- Closes the long seam between the two sheet covers on top of an instrument case, against dust and stray light.
- Datum: the seam's centreline, at the covers' outer face.
- Both covers are 1 mm aluminium sheet in one plane, with edges 1.7 mm either side of the centreline. Covers and rail are painted, but the right cover's edge is bare where the rail grips it, holes included.
- The right cover keeps the rail for good and must be earthed to it. It has 1.2 mm holes 3.3 mm from the centreline, 304.2 mm apart and centred on the length.
- The left cover slides in sideways and comes off for service.
- The end panels' inner walls are 321.2 mm apart. Their pockets admit 9.8 mm of width and 1.3 mm above the covers.
- Handling loads only; 0 to 40 °C, wiped with damp cloths.
- Yearly need: 2,000.

One constant section that grips two sheet edges is a natural extrusion, here in 6063-T6. A 2.4 mm web stands in the seam, with 1.2 mm lips above and below the sheets. At 9.5 mm wide, the rail overlaps each cover by about 3 mm.

The left groove is 1.4 mm, so the 1 mm cover slides in freely. On the right, the inner lip is crimped up until that groove is 1.0 mm and grips the sheet. A punch then drives two lugs, 1.2 mm across and 0.6 mm high, out of that lip into the cover's holes. They stop the rail sliding, and their freshly sheared sides make the earth contact in the bare holes.

The length is 320.2 mm, which leaves 0.5 mm at each end. The outer lip stands 1.2 mm above the covers and enters the panels' pockets, so the ends of the seam are covered too. Free corners are rounded 0.4 mm.

The part in OpenSCAD (millimetres):

```openscad
// Top rail.

$fn = 96;

CASE_L = 325.2;
WALL = 2;
COVER_T = 1;
RAIL_W = 9.5;
RAIL_WEB = 2.4;
RAIL_LIP = 1.2;
GROOVE_W = 1.4;
EDGE_PLAY = 0.5;
RAIL_Y = WALL + EDGE_PLAY;
// lugs of the rails in holes of the right cover
STAKE_X = 3.3;
STAKE_END = 8;
STAKE_D = 1.2;
STAKE_H = 0.6;
TOP_RAIL_L = CASE_L - 2 * RAIL_Y;
EDGE_R = 0.4;
eps = 0.01;

length = TOP_RAIL_L;
crimp = GROOVE_W - COVER_T;

// A rectangle between two corners.
module span(x0, y0, x1, y1) {
    translate([x0, y0]) square([x1 - x0, y1 - y0]);
}

// Rounds the outer and the inner corners.
module rounded(r) {
    offset(r) offset(delta = -r)
        offset(r = -r) offset(delta = r)
            children();
}

// One groove between its two lips, open to +x.
module rail_side(crimp = 0) {
    half = RAIL_W / 2;
    web = RAIL_WEB / 2;
    rounded(EDGE_R)
        difference() {
            span(0, crimp - GROOVE_W - RAIL_LIP, half, RAIL_LIP);
            span(web, crimp - GROOVE_W, half + 1, 0);
        }
}

// The outer lip lies on the covers at y = 0; one inner lip is crimped on the right cover's bare edge
module rail_section(crimp) {
    web = RAIL_WEB / 2;
    low = -GROOVE_W - RAIL_LIP;
    rail_side();
    mirror([1, 0]) rail_side(crimp);
    span(-web, low, web, RAIL_LIP);
}

// Cylinders along +y from the height y, one near each end of the rail.
module stakes(y, h) {
    for (z = [STAKE_END, length - STAKE_END])
        translate([-STAKE_X, y, z])
            rotate([-90, 0, 0])
                cylinder(d = STAKE_D, h = h);
}

// the punch drives two lugs out of the lip, which hold and earth the rail
difference() {
    union() {
        linear_extrude(length) rail_section(crimp);
        stakes(-COVER_T - eps, STAKE_H + eps);
    }
    stakes(-COVER_T - RAIL_LIP - eps, STAKE_H + eps);
}
```
